Design the shaft that joins a worm reducer to an overhung rope drum. All positions are from the front face of the front bearing's inner ring.

That ring has a 15 mm bore, is 17.5 mm long and must fix the shaft endwise. The reducer's hollow output runs from 63.5 to 126.5 mm behind the datum; it has a 14 mm bore with a 5 mm keyway and bearings of its own. The aluminium drum sits in front: its hub butts against the ring and reaches 61 mm forward, with a 15 mm bore and also a 5 mm key, and has to come off from the front. The drive gives 8 N m at 19 rpm, in both directions. The ropes pull sideways with up to 520 N, 53 mm in front of the datum. We make 300 a year.

The overhung rope pull governs. It acts about 60 mm from the bearing's balls, so 520 N makes 31 N m. On a 15 mm shaft that is 95 MPa, reversing at every turn, which C45 bears well at 19 rpm.

A 20 mm collar stands behind the bearing. An M6 screw and washer at the front end clamp drum, ring and collar into one stack, and the shaft stops 0.5 mm short of the hub's end so that the washer grips. This fixes the shaft endwise and lets the drum come off forward.

The reducer has its own bearings, so the shaft must not be fixed there as well. The 14 mm end slides on its key, with 2 mm between collar and hollow shaft.

Both keyways are 5 x 28 mm and 3 mm deep. At the drum, 8 N m presses the key with about 23 MPa, mild enough for aluminium. The shaft is turned, keyed and ground, 0.04 mm under each bore.

CAD program (FreeCAD, mm):

```python
"""Traverse shaft. Z points back to the reducer, and the front face of the bearing's inner ring lies on z = 2."""

import FreeCAD as App
import Part
from FreeCAD import Vector

PITCH = {3: 0.5, 4: 0.7, 5: 0.8, 6: 1, 8: 1.25, 10: 1.5, 12: 1.75}
LEAD_IN = 0.5

PLATE_T = 4
BAR_T = 6
WEB_Y = 64
WEB_BACK = WEB_Y + PLATE_T
BRIDGE_Y = -4
RV030_FACE, RV030_HUB, RV030_BORE = 29, 63, 14  # NMRV030
KEYS = {14: (5, 28, 3, 2.3), 15: (5, 28, 3, 2.3), 18: (6, 40, 3.5, 2.8)}  # DIN 6885 A: width, length, depth in shaft and in hub
SHAFT_PLAY = 0.04
END_GAP = 0.5
DRUM_LENGTH, DRUM_BOSS, DRUM_RECESS = 63, 7, 9
FLANGE_BORE = 15
FLANGE_RING = 17.5
TRAVERSE_GEAR_Y, BRIDGE_BACK = WEB_BACK + RV030_FACE, BRIDGE_Y + BAR_T
DRUM_FRONT = BRIDGE_BACK - DRUM_BOSS - DRUM_LENGTH
TRAVERSE_SHAFT_Y = (DRUM_FRONT + DRUM_RECESS + END_GAP, TRAVERSE_GEAR_Y + RV030_HUB / 2 - END_GAP)
TRAVERSE_KEYS_Y, SHAFT_COLLAR_D = (-32, TRAVERSE_GEAR_Y - 8), 20
SHAFT_FLOAT = 2  # the flange bearing alone locates the traverse shaft, which slides on its key in the reducer


def disc(d, start, end):
    return Part.makeCylinder(d / 2, end - start, Vector(0, 0, start))


def tapped(z, m, length):
    """Drilled hole along Z with its 118 degree point and thread."""
    past = 2 * PITCH[m]
    r = round(m - PITCH[m] + 0.01, 1) / 2
    depth = length + 2.5 * past
    return [
        disc(m, z, z + length + past),
        disc(2 * r, z, z + depth),
        Part.makeCone(r, 0, 0.6 * r, Vector(0, 0, z + depth)),
    ]


COLLAR_Y = (BRIDGE_BACK + FLANGE_RING, TRAVERSE_GEAR_Y - RV030_HUB / 2 - SHAFT_FLOAT)
TRAVERSE_STEPS = [
    (FLANGE_BORE - SHAFT_PLAY, TRAVERSE_SHAFT_Y[0], COLLAR_Y[0]),
    (SHAFT_COLLAR_D, *COLLAR_Y),
    (RV030_BORE - SHAFT_PLAY, COLLAR_Y[1], TRAVERSE_SHAFT_Y[1]),
]
TRAVERSE_KEYWAYS = list(zip((FLANGE_BORE, RV030_BORE), TRAVERSE_KEYS_Y))


def key_seat(d, z):
    width, length, depth = KEYS[d][:3]
    x, r, s = d / 2 - depth, width / 2, (length - width) / 2
    outline = Part.Wire([
        Part.LineSegment(Vector(x, -r, z - s), Vector(x, -r, z + s)).toShape(),
        Part.Arc(Vector(x, -r, z + s), Vector(x, 0, z + s + r), Vector(x, r, z + s)).toShape(),
        Part.LineSegment(Vector(x, r, z + s), Vector(x, r, z - s)).toShape(),
        Part.Arc(Vector(x, r, z - s), Vector(x, 0, z - s - r), Vector(x, -r, z - s)).toShape(),
    ])
    return Part.Face(outline).extrude(Vector(d, 0, 0))


steps = [disc(*step) for step in TRAVERSE_STEPS]
part = steps[0].multiFuse(steps[1:]).removeSplitter()

rims = [
    e for e in part.Edges
    if isinstance(e.Curve, Part.Circle) and min(abs(e.CenterOfMass.z - z) for z in TRAVERSE_SHAFT_Y) < 1e-4
]
part = part.makeChamfer(LEAD_IN, rims)

for d, z in TRAVERSE_KEYWAYS:
    part = part.cut(key_seat(d, z))
for tool in tapped(TRAVERSE_SHAFT_Y[0], 6, 10):
    part = part.cut(tool)

result = part.removeSplitter()
Part.show(result)
```
